At the tip of a robot's climbing arm, two discs carry the belt, one each side of the arm. Design the disc; both sides use the same one. Stations run away from the arm, from the bearing's near face.

1. Belt T10, 34 teeth round the disc; belt edge at 11, guide rib's flank at -4, arm at -5.
2. Bearing 6805, 25 x 37 x 7, from 0 to 7; its outer ring is 29 across inside.
3. A still flange, 62 across, covers the bearing from 8 to 11.
4. One disc may take a whole landing shock of 930 N.
5. It runs in water and grit at 0 to 40 °C and is assembled at 20 °C. It must not hold static charge.
6. 160 a year, with no mould.

Thirty-four teeth give a rim of 106.4 mm, small enough to turn from acetal rod in an antistatic grade; the tooth gaps are then milled. Acetal hardly swells in water, so the pitch holds.

The disc is 14.5 wide, from 0.5 mm off the guide rib to the belt's edge. A 3.5 mm lip, bored 32, backs the bearing's outer ring and clears the inner one. A recess of 64 mm, 4 deep, takes the still flange with 1 mm all round, which leaves dirt only a narrow way in.

The bearing is pressed in by 0.08. At 40 °C the plastic has outgrown the steel by about 0.07, so hardly any press is left; an O-ring in a 2.7 mm groove keeps the grip. Beside the groove and the 0.5 mm chamfer at the mouth, 3.8 mm of seat remains: 930 / (37 × 3.8) = 6.6 MPa in a landing.

I leave the web solid. The disc weighs about 0.14 kg, and pockets would save little for the extra milling.

The part in build123d (millimetres):

```python
"""Tip pulley. Its origin lies on the face toward the arm, at the brief's station -3.5; the stations below are the brief's plus 298."""

from math import pi
from build123d import *

class Round:
    """A turned form: steps of (diameter, end station) outside and inside, beginning at the station `start`.

    (d, end, d at the end) is a cone, a diameter of 0 inside is solid. The piece's own origin is at `start`.
    """

    def __init__(self, start, outside, inside=(), edge=0.5):
        self.start, self.end, self.edge = start, outside[-1][1], edge
        self.length = self.end - start
        self.outside, self.inside = outside, inside or [(0, self.end)]
        self.d = max(step[0] for step in outside)
        self.at = Pos(0, 0, start)

    def z(self, station):
        return station - self.start

    def corners(self, steps):
        starts = [self.start, *(step[1] for step in steps)]
        points = [p for z, (d, end, *cone) in zip(starts, steps) for p in ((d / 2, self.z(z)), ((cone or [d])[0] / 2, self.z(end)))]
        return [p for p, before in zip(points, [None, *points]) if p != before]

    def line(self, way):
        """(radius, z) along the outside (1) or inside (-1), with a lead-in chamfer at every edge but those of grooves."""
        own, other = (self.corners(steps) for steps in (self.outside, self.inside)[::way])
        path, out = [other[0], *own, other[-1]], []
        for before, (r, z), after in zip(path, path[1:], path[2:]):
            face, run = (before, after) if before[1] == z else (after, before)
            groove = face in own and any(way * q >= way * r - 3 for q, at in own if 0 < (z - at) * (run[1] - z) / (abs(run[1] - z) or 1) < 3 and q != face[0])
            size = round(min(self.edge, 0.35 * abs(face[0] - r), 0.35 * abs(run[1] - z)), 1)
            if r and size and face[1] == z and run[0] == r and way * face[0] < way * r and not groove:
                pair = [(r - way * size, z), (r, z + (size if run[1] > z else -size))]
                out += pair if face is before else pair[::-1]
            else:
                out.append((r, z))
        return out

    def section(self):
        return half_section(self.line(1) + self.line(-1)[::-1])


PLASTIC_PRESS = 0.08
T20 = dict(pitch=20, under=1.425, back=8, tooth=(10.15, 6.5, 5), gap=(13, 7.4, 6.3), corner=3.2)  # DIN 7721, with 5 of tread on its back; tooth and gap: root, tip, depth
T10 = dict(pitch=10, under=0.93, back=2, tooth=(5.3, 3.5, 2.5), gap=(6.6, 3.8, 3.4), corner=1.6)  # DIN 7721
WHEEL_TEETH = 36
ROOT_TEETH = 72
TIP_TEETH = 34
WHEEL_R, ROOT_R, TIP_R = (teeth * belt["pitch"] / (2 * pi) for teeth, belt in ((WHEEL_TEETH, T20), (ROOT_TEETH, T10), (TIP_TEETH, T10)))
ROOT_AT = 271
PULLEY_W = 14.5
BELT_W = 38
OUTER_AT = ROOT_AT + BELT_W - PULLEY_W
OUTER_END = OUTER_AT + PULLEY_W
TIP_D = 2 * (TIP_R - T10["under"])
TIP_BEARING_AT = 298
TIP_PULLEY = Round(OUTER_AT, [(TIP_D, OUTER_END)], [(32, TIP_BEARING_AT), (37 - PLASTIC_PRESS, 300.2), (40, 302.9), (37 - PLASTIC_PRESS, 305), (64, OUTER_END)])


def half_section(points):
    with BuildSketch() as half:
        Polygon(*points, align=None)
    return Plane.XZ * half.sketch


def pulley_gap(belt, teeth):
    """Corners of the gap at +x of a toothed pulley, from outside the rim round to outside it."""
    rim, (mouth, floor, depth) = teeth * belt["pitch"] / (2 * pi) - belt["under"], belt["gap"]
    side = [(rim + depth, mouth - floor / 2), (rim - depth, floor / 2)]
    return side + [(x, -y) for x, y in side[::-1]]


def pulley_gaps(belt, teeth):
    corners = pulley_gap(belt, teeth)
    corners[0], corners[3] = ([(a + 1.5 * b) / 2.5 for a, b in zip(corners[i], corners[k])] for i, k in ((1, 0), (2, 3)))
    with BuildSketch() as gap:
        Polygon(*map(tuple, corners), align=None)
        fillet(gap.vertices().group_by(Axis.X)[0], belt["corner"])
    return Sketch([Rot(0, 0, k * 360 / teeth) * gap.face() for k in range(teeth)])


with BuildPart() as pulley:
    revolve(TIP_PULLEY.section(), Axis.Z)
    extrude(pulley_gaps(T10, TIP_TEETH), PULLEY_W, (0, 0, 1), mode=Mode.SUBTRACT)

result = pulley.part
```
